On a walking toy, a swinging link hangs from a shoulder pin, one layer out from the bracket that holds the pin. Something must fill that layer.

- Bracket face at 0; the link's inner face runs at 6.2 mm along the pin.
- The link is 11.8 mm wide, and its end is round about the pin.
- The pin is a push-in pivot, 6.8 mm in the shank, and passes right through.
- The building system's holes are 7 mm, counterbored 9.2 mm wide and 2 mm deep on both faces.
- The link swings about 37° each turn, up to 93 times a minute, dry, with up to 8 N across the pin.
- A leg passes in the same layer, 18 mm from the pin's axis.
- A child may fit it either way round.
- 40,000 a year.

The piece is a round disc, so its angle on the pin does not matter. At 6 mm thick it leaves the link 0.2 mm of end play. Its 14 mm diameter leaves 2.4 mm of material outside the counterbore. The lead-in takes 0.2 mm of that and the rounded edge 0.4 mm, so the flat face is 1.8 mm wide. The link's round end, with its own edge rounded alike, runs on the inner 0.7 mm of it, which is enough for light rubbing. The disc stays 11 mm clear of the leg.

The 7 mm hole has the system's counterbore on both faces, so there is no wrong way round. ABS is enough for light, dry rubbing under 8 N. It is injection moulded, split at mid-height, with 0.6° of draft to each face. Both outer edges are rounded to 0.4 mm, so they don't scrape the link.

The model, in OpenSCAD:

```openscad
// Spacer, centred on the origin with the pin along z: the bracket's face is at z = -3.

$fn = 96;

THICK = 6;  // one layer
HOLE = 7;
CBORE = 9.2;
CBORE_DEEP = 2;
LEAD_IN = 0.2;
ROUND = 0.4;  // outside edges
DRAFT = 0.6;
SPACER = 14;

// A rivet hole about z through a layer that is centred on the origin, counterbored on both faces.
module socket() {
    face = THICK / 2;
    floor = face - CBORE_DEEP;
    mouth = CBORE / 2;
    half = [
        [HOLE / 2, floor],
        [mouth, floor],
        [mouth, face - LEAD_IN],
        [mouth + 2 * LEAD_IN, face + LEAD_IN],
        [0, face + LEAD_IN]
    ];
    rotate_extrude()
        polygon(concat([for (i = [len(half) - 1:-1:0]) [half[i][0], -half[i][1]]], half));
}

// A round layer, widest at z = 0, drafted towards both faces and rounded at their edges.
module blank() {
    steps = 12;
    z = THICK / 2 - ROUND;
    r = SPACER / 2 - z * tan(DRAFT) - ROUND / cos(DRAFT);
    edge = [
        for (i = [0:steps])
            let (a = DRAFT + (90 - DRAFT) * i / steps)
                [r + ROUND * cos(a), z + ROUND * sin(a)]
    ];
    rotate_extrude()
        polygon(concat(
            [[0, -THICK / 2]],
            [for (i = [steps:-1:0]) [edge[i][0], -edge[i][1]]],
            [[SPACER / 2, 0]],
            edge,
            [[0, THICK / 2]]
        ));
}

difference() {
    blank();
    socket();
}
```
